A push rod lifts a brush arm by a pin that moves in a slot of the arm. Something must keep that pin at its distance from the arm's pivot while the arm rides up freely. Two equal pieces do it, one outside each cheek of the arm.

The pivot pin is 12 mm in diameter and turns in the frame; the moving pin is 8 mm, with its centre 110 mm away. The pair swings 12.8° down and 13° up, a few times an hour, in dust. Between the arm's cheeks and the pins there is 3.3 mm at the heads and 4 mm at the clips.

The rod pushes with 750 N. If the pin jams in its slot, take all of it along the pair. There are two brush arms on a machine, so 400 pieces a year.

A flat bar with two holes is enough, since both ends are pinned and it is only pulled or pushed. Laser-cut S235 of 3.04 mm fits the 3.3 mm beside the cheek and leaves it free to swing.

Jammed, each link takes 375 N. The section beside the small hole is (22 − 8.2) × 3.04 = 42 mm², so the stress is 9 MPa. The pin presses on its hole with 375 / (8 × 3.04) = 15 MPa, low enough for slow, rare movement without a bush.

The holes are 12.2 and 8.2 mm, drilled in a jig so that both links of a pair hold the pin square. The ends are round, with radii of 14 and 11 mm, and straight tangents join them.

The model, in FreeCAD:

```python
"""Arm link. Two of them swing on the arm's pin and guide the push rod's.

The origin is on the ground under the brush's axis, x runs along the arm and y up: the pivot's centre is at (330, 215).
"""

import math
import FreeCAD as App
import Part
from FreeCAD import Vector

ARM_L = 330
ARM_Z = 215
ARM_TAIL = (440, 218)
GAUGE = 3.04


def lever(a, radius_a, b, radius_b):
    """Two round ends and their tangents."""
    a, b = Vector(*a, 0), Vector(*b, 0)
    way, turn = (b - a).normalize(), math.degrees(math.acos((radius_a - radius_b) / (b - a).Length))
    sides = [App.Rotation(Vector(0, 0, 1), t).multVec(way) for t in (turn, -turn)]
    return Part.Face(Part.Wire([
        Part.Arc(a + sides[0] * radius_a, a - way * radius_a, a + sides[1] * radius_a).toShape(),
        Part.LineSegment(a + sides[1] * radius_a, b + sides[1] * radius_b).toShape(),
        Part.Arc(b + sides[1] * radius_b, b + way * radius_b, b + sides[0] * radius_b).toShape(),
        Part.LineSegment(b + sides[0] * radius_b, a + sides[0] * radius_a).toShape(),
    ]))


link = lever((ARM_L, ARM_Z), 14, ARM_TAIL, 11).extrude(Vector(0, 0, GAUGE))
link.translate(Vector(0, 0, -GAUGE / 2))
for (x, y), radius in (((ARM_L, ARM_Z), 6.1), (ARM_TAIL, 4.1)):
    link = link.cut(Part.makeCylinder(radius, GAUGE + 2, Vector(x, y, -GAUGE / 2 - 1)))

result = link
Part.show(result)
```
